On top of the robot's forearm is an opening through which a fitter plugs in two small motors. It needs a removable lid that keeps out spatter and dust.

All sizes are from the opening's centre, x across the arm and y along it. The opening is 80 mm wide and 146 mm long. Round it the casting has a flat milled face, at least 108 × 170 mm with rounded corners and about 130 mm wide beside the middle of the opening, and M4 threads at x ±47 and y −75, 0 and +75. The highest thing inside, a screw head on a motor plug, stays 4 mm below that face. The lid is sealed with liquid gasket and comes off at service. It bears no load but rides on the moving arm, so keep it light. 1,500 a year, one per robot.

Nothing inside rises above the face, so the lid can be a plain flat plate, with no pressing or bending. I cut it by laser from 2 mm DC01 and powder coat it. It weighs 108 × 170 × 2 mm × 7.85 g/cm³ = 0.29 kg.

It measures 108 × 170 mm with R10 corners, and lies wholly on the milled face. That gives a gasket band 14 mm wide along the sides and 12 mm at the ends. Six 4.5 mm holes match the threads; the screws stand 75 mm apart along the arm and 94 mm across it, close enough for a 2 mm plate to hold a bead of liquid gasket that has no pressure behind it. The holes lie 7 mm from the long edges and 10 mm from the short ones.

CAD program (FreeCAD, mm):

```python
"""Motor hatch. The opening's centre is at x = 0, y = -327, and the milled face at z = 87; the lid lies on it, up to z = 89."""

import FreeCAD as App
import Part
from FreeCAD import Vector

LID_RIM = (-54, 54, -412, -242, 10)
LID_Z = 87
LID_T = 2
LID_SCREWS = [(x, y) for x in (-47, 47) for y in (-402, -327, -252)]
CLEARANCE = 4.5  # diameter, for M4

u0, u1, v0, v1, r = LID_RIM
hatch = Part.makeBox(u1 - u0, v1 - v0, LID_T, Vector(u0, v0, LID_Z))
corners = [e for e in hatch.Edges if e.BoundBox.ZLength > LID_T / 2]
hatch = hatch.makeFillet(r, corners)

holes = [Part.makeCylinder(CLEARANCE / 2, LID_T + 2, Vector(x, y, LID_Z - 1)) for x, y in LID_SCREWS]
hatch = hatch.cut(holes)

result = hatch
Part.show(result)
```
